This is the backbone of a vacuum gripper for sheet blanks up to 2.4 m long and 50 kg. Datum: its middle.

A channel, 80 mm wide inside and 250 mm long, holds it to the robot, with M8 screws through both cheeks 20 mm below the channel's floor. Eight cup holders hang underneath at 295 mm pitch, the last at ±1,032.5 mm. Each is 32 mm long and has two M8 screws, 40 mm apart across. A hose elbow stands out 22 mm beyond each last holder and should lie under cover. Sensors go on one side, 20 or 60 mm down. Covers with four M8 screws on a 40 mm square close both ends.

Dealers move cups and sensors without drilling. The outer cups may sag 1 mm at most when a stop doubles the load. 3,000 a year, and keep it light.

Moving cups without drilling calls for slots along the whole length, and an extrusion gives them for nothing. I take an 80 × 80 mm profile in 6063-T6 with two 8 mm T-slots in each side, 40 mm apart. They meet the holders' screws, the cheeks' screws and both sensor heights.

The middle of the section is hollow, which brings the beam to about 13 kg. With some 1.67 million mm⁴ it sags 0.3 mm at the outer cups under blank and own weight, so about 0.6 mm in a hard stop.

It is sawn to 2,152 mm. Each end then stands 27 mm past the last holder and covers the hose elbow. The profile already has four core holes on a 40 mm square, so the ends need only M8 taps, 20 mm deep. The profile stays bare, since aluminium needs no paint indoors.

CAD program (CadQuery, mm):

```python
"""Beam."""

import cadquery as cq

TAP_D, TAP_DEPTH, TAP_DRILL = 8, 20, 6.8

BEAM = 80
BEAM_L = 2152
SLOT_PITCH, SLOT_LIP = 40, 4.5
T_SLOT = [(-4.1, 0), (-4.1, SLOT_LIP), (-10, SLOT_LIP), (-10, 7.5), (-5, 12.5), (5, 12.5), (10, 7.5), (10, SLOT_LIP), (4.1, SLOT_LIP), (4.1, 0)]  # slot 8
BEAM_VOID = [(36, -6.5), (36, 6.5), (30.5, 6.5), (24.5, 12.5), (12.5, 12.5), (12.5, 24.5), (6.5, 30.5)]  # a quarter


def prism(points):
    """A bar of the beam's length through the corners."""
    return cq.Workplane("XY", origin=(0, 0, -BEAM_L / 2)).polyline(points).close().extrude(BEAM_L)


def make_beam():
    beam = cq.Workplane("XY").box(BEAM, BEAM, BEAM_L).edges("|Z").fillet(4)

    for x in (-SLOT_PITCH / 2, SLOT_PITCH / 2):
        slot = prism([(x + u, v - BEAM / 2) for u, v in T_SLOT])
        for angle in (0, 90, 180, 270):
            beam = beam.cut(slot.rotate((0, 0, 0), (0, 0, 1), angle))

    void = (
        BEAM_VOID
        + [(-y, x) for x, y in BEAM_VOID]
        + [(-x, -y) for x, y in BEAM_VOID]
        + [(y, -x) for x, y in BEAM_VOID]
    )
    beam = beam.cut(prism(void).edges("|Z").fillet(1))

    beam = (
        beam.faces(">Z").workplane(origin=(0, 0, 0))
        .rarray(SLOT_PITCH, SLOT_PITCH, 2, 2)
        .hole(TAP_DRILL)
    )
    for end in (">Z", "<Z"):
        beam = (
            beam.faces(end).workplane(origin=(0, 0, 0))
            .rarray(SLOT_PITCH, SLOT_PITCH, 2, 2)
            .hole(TAP_D, TAP_DEPTH)
        )
    return beam


result = make_beam()
```
